A robot's cables rise through the middle of a greased gearbox, and this part keeps the two apart. Heights are from the underside of the base's deck, upward.

- 0 to 58: a fixed 58 mm bore, first in the deck, then in the gearbox from 18 up. Grease that reaches that joint can creep out.
- 58 to 108: a hub and a gear with 60 mm bores turn round the part.
- 118 to 126: a lip seal, 56 mm shaft size, turns on it at up to 28 rpm.
- 126 to 146: the turret's 58 mm bore turns round it.

The deck has four M4 threads in its underside, on a 72 mm circle. The part goes in from below. The cable bundle is 36 mm thick, twists, and should fill no more than 70% of the bore's diameter. It carries no other load. 300 a year.

A 36 mm bundle at 70% asks for a bore of about 52 mm, and the seal wants 56 mm outside. That leaves a wall of 2 mm, so I choose steel: C45, turned from tube, bored from both ends and blackened. The seal's lip would wear a groove in bare aluminium.

The lower 32 mm above the flange is 57.96 mm and fits the fixed bore. It has an O-ring groove 25 mm above the datum, past the joint at 18, so grease from the gears above can't reach that joint. The wall under the groove is still 1.5 mm. Above, the outside drops to 55.96 mm. That suits the seal, clears the turning gear by 2 mm, and slips through the 58 mm bore without rubbing.

The tube ends 152 mm up, 6 mm above the turret's bore, so stray grease stays outside. A 4 mm flange of 86 mm takes the four screws. Both mouths are chamfered for the cables, the lower one by 1.5 mm.

CAD program (build123d, mm):

```python
"""J1 sleeve, flange down. Its lower face lies on z = 0, so the underside of the deck, from which the brief's heights run, is at z = 4."""

import math
from collections import namedtuple
from build123d import *

X, Y, Z = Vector(1, 0, 0), Vector(0, 1, 0), Vector(0, 0, 1)
Holes = namedtuple("Holes", "spots out d depth kind through", defaults=("drill", False))
Reducer = namedtuple("Reducer", "flange body hub bore lip seat length circle count screw hub_circle hub_count hub_screw thread bearing races")


def facing(out, x=0, y=0, z=0):
    """The plane through a point that looks along out."""
    return Plane((x, y, z), x_dir=Y if abs(out.X) > 0.99 else X - out * out.X, z_dir=out)


def polar(radius, angle, centre=(0, 0)):
    return centre[0] + radius * math.cos(math.radians(angle)), centre[1] + radius * math.sin(math.radians(angle))


def ring(face, circle, count, start=0):
    """Evenly spaced spots on a bolt circle."""
    return [face.from_local_coords(polar(circle / 2, start + 360 * k / count)) for k in range(count)]


PITCH = {3: 0.5, 4: 0.7, 5: 0.8, 6: 1, 8: 1.25, 10: 1.5, 12: 1.75, 16: 2}
CLEAR = {3: 3.4, 4: 4.5, 5: 5.5, 6: 6.6, 8: 9, 10: 11, 16: 18}
RUN_OUT = 2.5  # pitches of drilled hole under a blind thread
SLIP = 0.04  # comes off a spigot
J1_REDUCER = Reducer(222, 182, 150, 58, 6, (32, 52), 68, 204, 8, 8, 118, 8, 10, 20, (146, 170, 12), (12, 44))
O_RING_GROOVE = (1.5, 2.7)
J1_SLEEVE_D = 56
SLEEVE_CIRCLE, SLEEVE_FLANGE, SLEEVE_BORE = 72, 4, 52
J1_SLEEVE = [(SLEEVE_BORE, 0, 1.5), (86, 0, 0.5), (86, SLEEVE_FLANGE, 0.5), (J1_REDUCER.bore - SLIP, SLEEVE_FLANGE), (J1_REDUCER.bore - SLIP, 36), (J1_SLEEVE_D - SLIP, 39),
             (J1_SLEEVE_D - SLIP, 156, 1), (SLEEVE_BORE, 156, 0.5)]
SLEEVE_GROOVE = (J1_REDUCER.bore - 2 * O_RING_GROOVE[0], 29, 29 + O_RING_GROOVE[1])
SLEEVE_HOLES = Holes(ring(facing(-Z), SLEEVE_CIRCLE, 4), -Z, CLEAR[4], SLEEVE_FLANGE, "drill", True)


def broken(profile):
    """A turned outline with its chamfers drawn out, as (radius, z)."""
    points, result = [Vector(c[0] / 2, c[1]) for c in profile], []
    for k, (corner, p) in enumerate(zip(profile, points)):
        near = (points[k - 1], points[(k + 1) % len(points)])
        result += [p + (q - p).normalized() * corner[2] for q in near] if len(corner) > 2 else [p]
    return [(p.X, p.Y) for p in result]


def flat(outline):
    """A face from corners, rounded where they have a radius."""
    points = [c[:2] for c in outline]
    area = sum(a[0] * b[1] - a[1] * b[0] for a, b in zip(points, points[1:] + points[:1]))
    with BuildSketch() as sketch:
        Polygon(*(points if area > 0 else points[::-1]), align=None)
        for x, y, radius in (c for c in outline if len(c) > 2):
            fillet(sketch.vertices().sort_by_distance((x, y, 0))[0], radius)
    return sketch.sketch


def turned(profile, at=Plane.XY, mode=Mode.ADD):
    """Revolves a turned outline about a plane's normal."""
    revolve(Plane(at.origin, at.x_dir, -at.y_dir) * flat(broken(profile)), Axis(at.origin, at.z_dir), mode=mode)


def band(bore, outside, start, end):
    return [(bore, start), (outside, start), (outside, end), (bore, end)]


def unreamed(d):
    """The stock drill that goes before a reamer."""
    return d - (0.2 if d <= 13 else 0.5)


def hole_steps(holes):
    """Diameters and depths of a hole; a port is a short thread with its tap drill carried through."""
    if holes.kind == "port":
        return [(holes.d, 1.5 * holes.d), (round(holes.d - PITCH[holes.d], 1), holes.depth)]
    if holes.kind == "tap" and not holes.through:
        return [(holes.d, holes.depth), (round(holes.d - PITCH[holes.d], 1), holes.depth + RUN_OUT * PITCH[holes.d])]
    if holes.kind == "ream" and not holes.through:
        return [(holes.d, holes.depth), (unreamed(holes.d), holes.depth + 1)]
    return [(holes.d, holes.depth)]


def drilled(*patterns):
    tools = []
    for holes in patterns:
        profile = [(0, 0)]
        for d, depth in hole_steps(holes):
            profile += [(d, profile[-1][1]), (d, -depth)]
        with BuildPart() as hole:
            turned(profile + [(0, profile[-1][1])])
        tools += [facing(holes.out, *spot) * hole.part for spot in holes.spots]
    add(tools, mode=Mode.SUBTRACT)


with BuildPart() as sleeve:
    turned(J1_SLEEVE)
    turned(band(SLEEVE_GROOVE[0], SLEEVE_CIRCLE, *SLEEVE_GROOVE[1:]), mode=Mode.SUBTRACT)
    drilled(SLEEVE_HOLES)

result = sleeve.part
```
